Upright for a welding torch holder that slides and turns on it by hand. The upright leans with the table, up to 90°.

Requirements, with heights from the socket's underside:

- Socket: 28.8 mm bore from 8 to 89 mm, wider from there to its top at 99 mm; it rests on the lip at 8 mm. Two M6 screws press on it from the rear, at 30 and 78 mm.
- Holder: a slit sleeve of 28.75 mm bore, 44 mm high, clamped anywhere over at least 400 mm of travel above the socket.
- A knock of 150 N at the top must not bend it for good, and should move the top by no more than 4 mm.
- Spatter, and frequent sliding.
- 1,000 a year.

The bores call for a 28.575 mm outside, which is inch-size tube (1-1/8 in) and leaves about 0.2 mm for sliding. A tube saves weight on a part that the welder tilts by hand.

At 592 mm long it stands 501 mm out of the socket, so the 44 mm sleeve has 457 mm of travel.

The wall is 1.6 mm. A knock of 150 N acts 511 mm above the bore that holds the tube: 76,700 N mm on a section modulus of 866 mm³ is 89 MPa, well below the 235 MPa yield of S235. The top moves 2.6 mm.

Nothing is drilled, since the socket's screws press on the surface and the sleeve needs a plain one. The tube is cut to length with 0.3 mm chamfers on both ends, then chromed, so that the sleeve slides easily and spatter wipes off.

CAD program (OpenSCAD, mm):

```openscad
// Column. Its lower end is on z = 0, which is the socket's lip, 8 mm above the socket's underside.
//
// COLUMN_TOP and SOCKET_Z0 are heights from the table's tilt axis, with the table flat.

$fn = 96;

FINE_EDGE = 0.3;  // broken edges where a hand meets them
COLUMN_D = 28.575;
COLUMN_WALL = 1.6;
COLUMN_TOP = 589;
SOCKET_Z0 = -11;
SOCKET_LIP = 8;

COLUMN_LENGTH = COLUMN_TOP - SOCKET_Z0 - SOCKET_LIP;

// The half section of a tube, with a chamfer on each corner.
module section(d, wall, length, edge) {
    outer = d / 2;
    bore = outer - wall;
    polygon([
        [bore + edge, 0],
        [outer - edge, 0],
        [outer, edge],
        [outer, length - edge],
        [outer - edge, length],
        [bore + edge, length],
        [bore, length - edge],
        [bore, edge]
    ]);
}

module column() {
    rotate_extrude()
        section(COLUMN_D, COLUMN_WALL, COLUMN_LENGTH, FINE_EDGE);
}

column();
```
